Keep weld spatter and knocks off a small servo motor that lies along the outside of a robot's elbow.

Origin: the motor's axis, at the face of its mounting plate. "Back" runs along the motor, "out" away from the elbow.
- Motor: 60 mm square, 112 long. A socket on its lower side reaches 38 below the axis.
- Elbow wall: a flat 31.4 mm in from the axis.
- Two posts with M4 threads end 33.6 out. They stand 34.5 above the axis, 12 and 106 back.
- Screw heads on the plate, 5 high, leave free from 42 below to 47 above the axis, and 37 out.
- The forearm turns past, 125 back.
- Two motor leads in a 24 mm sleeve come up from below, 18 back and 8 in from the axis.
- The cover comes off for service. 400 a year.

Nothing leans on this cover, so 1 mm DC01 is enough. It is laser cut, bent down on three sides and painted black.

Outside it measures 81 mm across and 116 mm long, which keeps it between the plate's screw heads and 8 mm short of the turning forearm. The sides are 64 mm deep and stop 2 mm off the elbow wall, so the sheet rests on the posts alone and can't rattle on the casting. The fourth side stays open, since the mounting plate closes it at 1 mm.

The end wall is narrower than the space between the sides. That leaves small slits at the corners, and no welding is needed.

A notch 37 mm long and 38 mm deep in the lower side lets the 24 mm sleeve in. It is open to the edge, so the cover comes off with the leads still plugged in. It must first slide 6 mm back, because the plate's two outer screw heads overlap its open end by 4 mm; then it lifts straight out. Two 4.5 mm holes take the M4 screws.

The part in CadQuery (millimetres):

```python
"""J4 motor cover.

Drawn in the elbow's place, not from the motor: the mounting plate's face is at x = -138, and the motor's axis at y = 190.1, z = -34.6.
Back is -x, above is +y and out is +z; z = 0 is the cover's outer face.
"""

import cadquery as cq

CLEARANCE = {3: 3.4, 4: 4.5, 5: 5.5, 6: 6.6, 8: 9, 10: 11, 16: 18}

HOOD_POSTS = [(-244, 224.5), (-150, 224.5)]

HOOD_T = 1
HOOD, HOOD_DEPTH, HOOD_NOTCH = (-255, -139, 150, 231), 64, (-176, 26)  # the notch lets the motor's leads in

front, rear, low, high = HOOD
t = HOOD_T
length = rear - front - 2 * t

# top and side walls, bent from one strip
inside = (
    cq.Workplane("XY", origin=(front + 2 * t, low + t, -HOOD_DEPTH))
    .box(length, high - low - 2 * t, HOOD_DEPTH - t, centered=False)
    .edges("|X and >Z")
    .fillet(t)
)
hood = (
    cq.Workplane("XY", origin=(front + 2 * t, low, -HOOD_DEPTH))
    .box(length, high - low, HOOD_DEPTH, centered=False)
    .edges("|X and >Z")
    .fillet(2 * t)
    .cut(inside)
)

# back wall, bent down from the top
back = (
    cq.Workplane("XZ", origin=(0, high - 2 * t - 0.5, 0))
    .moveTo(front, -HOOD_DEPTH)
    .lineTo(front, -2 * t)
    .tangentArcPoint((front + 2 * t, 0), relative=False)
    .lineTo(front + 10, 0)
    .lineTo(front + 10, -t)
    .lineTo(front + 2 * t, -t)
    .tangentArcPoint((front + t, -2 * t), relative=False)
    .lineTo(front + t, -HOOD_DEPTH)
    .close()
    .extrude(high - low - 4 * t - 1)
)
hood = hood.union(back)

notch = cq.Workplane("XY", origin=(HOOD_NOTCH[0], low - 1, -HOOD_DEPTH - 1)).box(
    rear + 1 - HOOD_NOTCH[0], 2 * t + 1, HOOD_DEPTH + 1 - HOOD_NOTCH[1], centered=False
)
holes = cq.Workplane("XY").pushPoints(HOOD_POSTS).circle(CLEARANCE[4] / 2).extrude(-t)

result = hood.cut(notch).cut(holes)
```
